The carriage of a clean-room slide lifts a sealing strip over itself on rollers, and this part closes that space. Measure from the carriage's middle, and heights from the fixed covers beneath it, which it must not touch. Two load pads, 80 mm long and 40 to 52 mm off the centre line, rise to 18 mm and must stay free for a flat load plate. Their corners toward the centre line are rounded to 1.5 mm. Four arms reach 82 mm along the travel and 49.9 mm sideways, and are 15 mm high. Their outer corners are cut off by 2 mm each way. They hold loose roller pins, flush with their outer faces, which must not creep out. M4 threads lie in those faces at ±63 mm, 7.5 mm high. The strip may bulge up to 12.5 mm. In a crash, fixed parts come to 87 mm from the middle. The outside is wiped down. 400 are needed yearly.

A folded sheet hood would have open seams at its corners, and 400 a year don't pay for a drawing tool, so I mill it from 6061 plate. Walls and top are 2 mm.

Outside it is 170 x 104 x 16 mm. Half the length is 85 mm, 2 mm short of the fixed parts in a crash. The rim runs 1 mm above the fixed covers and the top stays 1 mm below the pads, so a load plate touches only the pads. The inside is 15 mm above the fixed covers, 2.5 mm over the strip at its highest.

The side walls do a second job: they stand only 0.1 mm outside the arms and so keep the roller pins in without clips. Notches let the pads through with 0.2 mm all round. The upper edges have a 1.5 mm chamfer for wiping, and the surface is anodised.

The model, in CadQuery:

```python
"""Carriage cover. Origin: the middle of its lower rim."""

import cadquery as cq

CLEAR = {3: 3.4, 4: 4.5, 5: 5.5}  # ISO 273 medium
PAD_L = 80
PAD_Y0 = 40
PAD_Y1 = 52
PAD_R = 1.5  # follows the cutter in the cover's notch
WING_H = 63
HOOD_L, HOOD_H, HOOD_EDGE, HOOD_SCREW_X, HOOD_SCREW_H, HOOD_GAP = 170, 79, 1.5, 63, 69.5, 0.2
HOOD_T, HOOD_R = 2, 3.5
HOOD_NOTCH_X, HOOD_NOTCH_Y, HOOD_NOTCH_R = PAD_L / 2 + HOOD_GAP, PAD_Y0 - HOOD_GAP, PAD_R + HOOD_GAP

height = HOOD_H - WING_H

cavity = (
    cq.Workplane("XY")
    .rect(HOOD_L - 2 * HOOD_T, 2 * (PAD_Y1 - HOOD_T))
    .extrude(height - HOOD_T)
    .edges("|Z")
    .fillet(HOOD_R)
)
notches = (
    cq.Workplane("XY")
    .pushPoints([(0, -PAD_Y1), (0, PAD_Y1)])
    .rect(2 * HOOD_NOTCH_X, 2 * (PAD_Y1 - HOOD_NOTCH_Y))
    .extrude(height)
    .edges("|Z")
    .fillet(HOOD_NOTCH_R)
)
screw_holes = (
    cq.Workplane("XZ")
    .pushPoints([(a * HOOD_SCREW_X, HOOD_SCREW_H - WING_H) for a in (-1, 1)])
    .circle(CLEAR[4] / 2)
    .extrude(PAD_Y1, both=True)
)

cover = (
    cq.Workplane("XY")
    .box(HOOD_L, 2 * PAD_Y1, height, centered=(True, True, False))
    .faces(">Z")
    .edges()
    .chamfer(HOOD_EDGE)
    .cut(cavity)
    .cut(notches)
    .cut(screw_holes)
)

result = cover
```
